Behind a loader's beam, an energy chain 70 mm high rolls out over its own lower run and then over a raised sheet-metal tray, whose floor must be level with the chain's top. The part holds that tray above a lower one: both floors are 1.9 mm thick, the lower floor's upper face is level with the chain's underside, and an M6 screw passes through both floors at each support, 9.1 mm from where the floor starts to bend up. The screw's 10 mm head bears on the upper floor, and its holes in both floors are slots 6.6 mm wide and 10.6 mm long. The whole sagging run of chain and cables, about 180 N, may rest on one support. With four to a tray, 480 are needed a year.

The upper tray's running surface has to be 70 mm above the lower floor. Its own sheet takes 1.9 of that, so the spacer is 68.1 mm long.

It is a plain aluminium sleeve round the screw, 15.9 mm across with a 6.6 mm bore. Centred on the screw, its radius of 7.9 mm ends on the flat floor, 1.2 mm short of the bend, and the bore lets it slip by only 0.3 mm. Tube with a 3.2 mm wall would save the drilling, but its 9.5 mm bore is too wide for an M6 screw: the sleeve could slip 1.8 mm sideways, onto the bend, and the screw's 10 mm head would overlap the ring by only 0.2 mm all round, so that tightening would press the upper floor into the bore. With the 6.6 mm bore the overlap is 1.7 mm. The slot is still longer than the head is wide, so the designer of the screw joint is asked for an M6 washer, 12 mm across and 1.6 mm thick, under each head to bridge it. The 80 mm screw then reaches 6.5 mm below the lower floor, still right through the 6.35 mm bracket that it is screwed into.

The chain's 180 N is trivial; tightening the screw matters more. At 9 kN of preload, the ring's 164 mm² sees 55 MPa, well under what 6061-T6 bears. Aluminium needs no paint. The sleeve is sawn to length from 15.9 mm bar with clean ends, and drilled through.

CAD program (CadQuery, mm):

```python
"""Glide spacer."""

import cadquery as cq

T2 = 1.9
SPACER_D = 15.875
TRAVEL_CHAIN = dict(pitch=100, high=70, wide=125, bend=36, loop=(36, 72, 108, 144, 155, 165), fixed=35, moving=2, play=0.2)
GLIDE_SPACER_L = TRAVEL_CHAIN["high"] - T2  # sets the glide trays level with the top of the lower run
GLIDE_SPACER_BORE = 6.6  # close round the M6 screw, so that the sleeve stays off the floors' bends and backs the screw's head

length = GLIDE_SPACER_L
bore = GLIDE_SPACER_BORE

tube = cq.Workplane("XY").circle(SPACER_D / 2).circle(bore / 2).extrude(length)

result = tube
```
